This part holds the fixed end of a spring strut that balances a tilting cradle. The strut turns on a pin whose 12 mm spigot, 2.5 mm long, the part must carry square to a sheet wall. Taking the pin's axis as datum, the wall has four M4 studs: 70 mm in front and 8 mm behind, each 22 mm above and below. The strut runs forward, its axis 17.9 mm off the wall; its spring is 28 mm across and starts 14 mm from the pin. It pushes the pin rearward with up to 620 N, and swings by a few degrees. Inside a dry cabinet, 500 a year.

The 620 N acts 17.9 mm off the wall, so it tries to peel the front of the anchor away with 11 N m. The plate therefore reaches forward to the far studs. Over the 86 mm from its rear edge to them, each front stud pulls only about 65 N.

It is a flat plate of 3 mm 304, laser-cut and tumbled, with 8 mm of metal round the stud centres. A full plate would leave the spring just 0.9 mm of air. An 18 mm slot, open to the front, turns the plate into a fork and raises that to about 3.4 mm along the slot's straight part with the strut level, which leaves room for its swing.

The pin's hole is 12.3 mm: the spigot drops in and is welded. Stud holes are 4.5 mm.

The part in CadQuery (millimetres):

```python
"""Spring anchor."""

import cadquery as cq

CLEAR = {3: 3.4, 4: 4.5, 5: 5.5, 6: 6.6, 8: 9}
ANCHOR_T = 3
ANCHOR_STUD_Y, ANCHOR_STUD_Z, ANCHOR_EDGE, ANCHOR_FORK = (-70, 8), (-22, 22), 8, 18
ANCHOR_STUDS = [(y, z) for y in ANCHOR_STUD_Y for z in ANCHOR_STUD_Z]
PIN_SPIGOT = 12
SLEEVE_REACH = 14
WELD_PLAY = 0.3


# Forked round the spring
fork = (
    cq.Workplane("XY")
    .center(ANCHOR_STUD_Y[0], 0)
    .slot2D(2 * (-ANCHOR_STUD_Y[0] - SLEEVE_REACH), ANCHOR_FORK)
    .extrude(ANCHOR_T)
)

anchor = (
    cq.Workplane("XY")
    .polyline([ANCHOR_STUDS[k] for k in (0, 2, 3, 1)])
    .close()
    .offset2D(ANCHOR_EDGE)
    .extrude(ANCHOR_T)
    .cut(fork)
    .faces(">Z")
    .workplane(origin=(0, 0, 0))
    .pushPoints(ANCHOR_STUDS)
    .hole(CLEAR[4])
    .pushPoints([(0, 0)])
    .hole(PIN_SPIGOT + WELD_PLAY)
)

result = anchor
```
